Each end of a dispensing robot's table axis needs a cap to close the gap between its cover strip and the bed, 100 a year in all. Taking the bed's top face as zero height, the strip is 126 mm wide with its crown at 33 mm and its underside at 30.5 mm; it ends 12 mm short of the bed's end and has two 4 mm holes 33 mm either side of the centre line, 6 mm from its end, while the bed has two 4 mm holes at 59 mm either side, 6 mm from its own end. A motor 40 mm wide, in an open trough 102 mm wide along the bed, stands 20 mm high and reaches to 5 mm from the bed's end, the fixture passes over at 45 mm, and the cap must hide the joint 3 mm beyond the bed; it meets knocks from hands and drops of glue.

At 100 a year, a curved cap with a ledge doesn't repay a mould, so it is sintered in black PA12, which also holds self-tapping screws.

The cap is 15 mm long: 12 mm to the bed's end and 3 mm over the joint. It is 133 mm wide, 3.5 mm more than the strip on each side, so the strip's cut end is hidden. Its top is at 34.5 mm, leaving 10.5 mm under the fixture.

A hollow 102 mm wide, 22 mm high and 12 mm deep takes the motor's end with 2 mm above it, and leaves a 3 mm end wall. The same cap fits the end without a motor.

An 8 mm thick ledge reaches 11 mm under the strip and carries it. It has 2.8 mm holes for 3.5 mm screws from above, and two more holes in the cap's underside take screws up through the bed. The outer edges are rounded 2.5 mm for hands.

The model, in OpenSCAD:

```openscad
// Table cap.

$fn = 96;
eps = 0.01;

BASE_L = 540;
TROUGH_W = 102;
REAR_T = 3;
SCREW_Z = 22;
COVER_T = 2.5;
TABLE_CAP_L = 12;
TABLE_COVER_W = 126;
TABLE_CROWN = 55;
TABLE_COVER_L = BASE_L - 2 * TABLE_CAP_L;
TABLE_COVER_SCREWS = [TABLE_COVER_L / 2 - 6, 33];
TABLE_CAP_Y = 59;

SCREW_D = 2.8;
EDGE_R = 2.5;
w = TABLE_COVER_W / 2 + 3.5;
top = TABLE_CROWN + 1.5;

// A symmetric outline from its right half.
function both(half) =
    concat(half, [for (i = [len(half) - 1 : -1 : 0]) [-half[i][0], half[i][1]]]);

// The arc that rounds corner p, counterclockwise from the side of a to the side of b.
function rounded(a, p, b, r, steps = 16) =
    let (
        u = (a - p) / norm(a - p),
        v = (b - p) / norm(b - p),
        half = acos(u * v) / 2,
        c = p + (u + v) / norm(u + v) * r / sin(half),
        s = p + u * r / tan(half) - c,
        start = atan2(s[1], s[0])
    )
    [for (i = [0 : steps])
        let (t = start + (180 - 2 * half) * i / steps)
        c + r * [cos(t), sin(t)]];

// The end view, drawn in from its sides and crown but not from its foot.
module outline(inset = 0) {
    shoulder = [w, top - 10];
    crown = [44, top];
    intersection() {
        offset(delta = -inset)
            polygon(both(concat(
                [[w - 4, SCREW_Z - 8], [w, SCREW_Z + 8]],
                rounded([w, SCREW_Z + 8], shoulder, crown, 6),
                rounded(shoulder, crown, [-44, top], 20)
            )));
        translate([-w - 1, SCREW_Z])
            square([2 * w + 2, top - SCREW_Z + 1]);
    }
}

module slice(x, inset = 0) {
    translate([x, 0, 0])
        rotate([90, 0, 90])
            linear_extrude(eps)
                outline(inset);
}

// The cap's full form, with its outer edge rounded.
module shell() {
    length = TABLE_CAP_L + REAR_T;
    steps = 24;
    hull() {
        slice(0);
        for (i = [0 : steps]) {
            a = 90 * i / steps;
            slice(length - EDGE_R * (1 - sin(a)) - eps, EDGE_R * (1 - cos(a)));
        }
    }
}

// The ledge of an end cap that carries the cover.
module tongue() {
    ledge_top = TABLE_CROWN - COVER_T;
    width = 2 * TABLE_COVER_SCREWS[1] + 12;
    difference() {
        translate([-11, -width / 2, ledge_top - 8])
            cube([11 + eps, width, 8]);
        for (s = [-1, 1])
            translate([TABLE_COVER_SCREWS[0] - TABLE_COVER_L / 2, s * TABLE_COVER_SCREWS[1], ledge_top - 8 - eps])
                cylinder(d = SCREW_D, h = 8 + 2 * eps);
    }
}

// From its joint with the cover strip, outward along x; the bed's top face is at z = 22.
module table_cap() {
    difference() {
        shell();
        translate([-eps, -TROUGH_W / 2, SCREW_Z - eps])
            cube([TABLE_CAP_L + eps, TROUGH_W, 44 - SCREW_Z + eps]);
        for (s = [-1, 1])
            translate([TABLE_CAP_L / 2, s * TABLE_CAP_Y, SCREW_Z - eps])
                cylinder(d = SCREW_D, h = 12 + eps);
    }
    tongue();
}

table_cap();
```
